- Working part of a coffee press lid: it sits on the glass, centres the lid, guides the coffee when pouring and shields the spout when turned away.
- Datum: glass rim plane, z = 0, lid axis.
- Glass mouth: 89 mm inside and 93 mm outside at the rim, narrowing to 84 mm at z = -24. The spout starts to open there.
- Raised filter: its spring reaches z = -18.4 at radius 37 to 42 mm.
- Metal cap above: inside radius 47.1 mm at the shoulder (z = 7.8) and 47.8 mm at the foot, crown at z = 8.9. Its edge is rolled in under the liner to radius 46.6 mm, between z = 0.6 and 1.1.
- Rod guide: 9 mm shank from above, with barbs 10.4 mm across that catch at z = -12.8.
- Load: 40 N down at the centre.
- Steam; washed by hand, with no pockets. 100,000 a year.

Steam, snap fits and slits point to one polypropylene moulding. A 2 mm skin lies against the cap and is open underneath, so it can be rinsed. The flange rests on the glass and holds the cap's rolled edge 0.6 mm off it.

The skirt is 81 mm across, 1.8 mm thick at its root and 18 mm deep. That leaves 0.4 mm over the raised spring, and only 0.1 mm once the filter, pulled up against the rod guide, lifts it the 0.3 mm until its barbs meet the socket's end at z = -12.5. So the skirt cannot go deeper. The last 6 mm above the start of the spout stay open: it is a baffle, not a seal.

Nine slits, 1.6 x 13 mm, let coffee out on one side. All are parallel, so one slide forms them. Eleven fins round the skirt's root centre the lid with about 0.5 mm a side; the place of the twelfth is left to the slits.

Six ribs, 1.4 mm thick, carry the 40 N from the central socket to the skirt. The socket's bore is 9.25 mm at its lower end, 0.25 mm over the guide's shank.

CAD program (CadQuery, mm):

```python
"""Lid liner. A skin that lies against the cap and is open underneath for washing. Its rim lies on the glass, centred by fins.
The skirt is a baffle before the spout, and no seal: turned to the spout, its slits open the way for pouring."""

import cadquery as cq
from math import atan, cos, radians, tan

WALL, DRAFT, ROOT = 2, 1, 0.6  # wall, degrees of draft, radius of inside corners
GLASS_R = 44
GLASS_T = 2
FLARE = [(24, 0, 0), (22, 0.1, 1), (19, 0.4, 4.2), (15, 0.9, 8.6), (10, 1.4, 13.6), (5, 2, 17), (0, 2.5, 19.5)]
CAP_R, CAP_FOOT_R, CAP_FOOT, CAP_H, CAP_CROWN, CAP_EDGE = 47.6, 48.4, 0.6, 8.3, 1.1, 1.5
CAP_T = 0.5
CAP_LIP_R = 46.6
CAP_CURL = 1.1
SKIRT_R, SKIRT_H, SKIRT_T, SKIRT_DRAFT = 40.5, 18, 1.8, 0.25
SLITS, SLIT_W, SLIT_PITCH, SLIT_TOP, SLIT_H = 9, 1.6, 3.4, 1.5, 13
SEAT_R, SOCKET_R, SOCKET_DROP, GATE_FLAT = 44.7, 6.4, 12.5, 47.4
LID_RIBS, LID_RIB_T, LID_RIB_Z = 6, 1.4, 2.2  # carry the hand's push once the knob is down
FIN_STEP, FIN_H, FIN_LEAD, FIN_PLAY = 30, 3.5, 1.5, 0.5  # fins round the skirt's root centre the lid in the mouth
GUIDE_R = 4.5
SOCKET_PLAY = 0.25
COLLAR_Z = CAP_H + CAP_CROWN
BORE_R = GLASS_R - GLASS_T


def polygon(*points):
    return cq.Wire.makePolygon([cq.Vector(*p) for p in points], close=True)


def cap_section(inset, *under, drop=0):
    """Outline of half the lid's section, solid, so far inside the cap's outer face; with a drop the rim runs straight on.
    The points under it lead from the rim's foot to the axis."""
    slope = (CAP_FOOT_R - CAP_R) / (CAP_H - CAP_FOOT)
    edge, foot = ((CAP_R - inset + slope * (CAP_H - z), z) for z in (CAP_H - inset, CAP_FOOT + inset - drop))
    top = COLLAR_Z - inset
    # the crown is level at the axis
    turn = atan((top - edge[1]) / edge[0])
    middle = edge[0] / 2 / cos(turn)
    outline = (
        cq.Workplane()
        .moveTo(0, top)
        .threePointArc((middle, top - middle * tan(turn / 2)), edge)
        .lineTo(*foot)
    )
    for point in under or [(0, foot[1])]:
        outline = outline.lineTo(*point)
    return outline.close().val()


def slit_cutters():
    return (
        cq.Workplane("YZ", origin=(SKIRT_R / 2, 0, -SLIT_TOP - SLIT_H / 2))
        .rarray(SLIT_PITCH, 1, SLITS, 1)
        .rect(SLIT_W, SLIT_H)
        .extrude(SKIRT_R / 2)
    )


def lid_hollows():
    """The rooms under the liner's skin, inside and outside the skirt."""
    rooms = (
        cq.Sketch()
        .face(polygon((SOCKET_R, 0), (SKIRT_R - SKIRT_T, 0), (SKIRT_R - SKIRT_T - 0.1, COLLAR_Z), (SOCKET_R + 0.15, COLLAR_Z)))
        .face(polygon((SKIRT_R, 0), (SEAT_R, 0), (SEAT_R - 0.2, COLLAR_Z), (SKIRT_R + 0.1, COLLAR_Z)))
        .face(cap_section(CAP_T + WALL, drop=2 * WALL), mode="i")
        .vertices("not <Y")
        .fillet(ROOT)
        .reset()
    )
    return cq.Workplane("XZ").placeSketch(rooms).revolve(360, (0, 0, 0), (0, 1, 0))


def lid_rib(*outline):
    """A rib that thickens toward the skin."""
    thin, thick = (LID_RIB_T / 2 - tan(radians(DRAFT / 2)) * depth for depth in (COLLAR_Z + FIN_H + FIN_LEAD, 0))
    taper = (
        cq.Workplane("YZ")
        .polyline([(-thin, -FIN_H - FIN_LEAD), (thin, -FIN_H - FIN_LEAD), (thick, COLLAR_Z), (-thick, COLLAR_Z)])
        .close()
        .extrude(CAP_R)
    )
    return cq.Workplane("XZ").polyline(outline).close().extrude(LID_RIB_T, both=True).intersect(taper)


bore, skirt, skin = GUIDE_R + SOCKET_PLAY / 2, SKIRT_R - SKIRT_T / 2, CAP_H - CAP_T - WALL / 2
mouth = BORE_R + FLARE[-1][1] - FIN_PLAY
rib = lid_rib((SOCKET_R - 1, LID_RIB_Z), (skirt, LID_RIB_Z), (skirt, skin), (SOCKET_R - 1, skin + CAP_CROWN))
fin = lid_rib((skirt, -FIN_H - FIN_LEAD), (mouth - 0.35, -FIN_H), (mouth, 0), (SEAT_R + 0.5, 0), (SEAT_R + 0.5, skin), (skirt, skin))

# cap, lip and socket in one outline
outline = cap_section(
    CAP_T,
    (CAP_LIP_R - 0.2, CAP_FOOT + CAP_T),
    (CAP_LIP_R - 0.2, 0),
    (SOCKET_R, 0),
    (SOCKET_R - 0.2, -SOCKET_DROP),
    (0, -SOCKET_DROP),
)
section = (
    cq.Sketch()
    .face(outline)
    .vertices(">>Y[-2]")
    .fillet(CAP_EDGE)
    .reset()
    .vertices(">X")
    .fillet(CAP_CURL - CAP_T)
    .reset()
    .face(polygon((0, -SOCKET_DROP), (bore, -SOCKET_DROP), (bore + 0.2, COLLAR_Z), (0, COLLAR_Z)), mode="s")
)
baffle = (
    cq.Workplane("XZ")
    .polyline([(SKIRT_R, 0), (SKIRT_R - SKIRT_T, 0), (SKIRT_R - SKIRT_T + SKIRT_DRAFT, -SKIRT_H), (SKIRT_R - SKIRT_DRAFT, -SKIRT_H)])
    .close()
    .revolve(360, (0, 0, 0), (0, 1, 0))
)
liner = (
    cq.Workplane("XZ")
    .placeSketch(section)
    .revolve(360, (0, 0, 0), (0, 1, 0))
    .cut(lid_hollows())
    .union(baffle)
)
for i in range(LID_RIBS):
    liner = liner.union(rib.rotate((0, 0, 0), (0, 0, 1), FIN_STEP + i * 360 / LID_RIBS))
for angle in range(FIN_STEP, 360, FIN_STEP):  # none between the slits
    liner = liner.union(fin.rotate((0, 0, 0), (0, 0, 1), angle))
gate = cq.Workplane("YZ", origin=(-GATE_FLAT, 0, 0)).rect(2 * CAP_R, 2 * COLLAR_Z).extrude(-WALL)
liner = liner.cut(gate).cut(slit_cutters())

result = liner
```
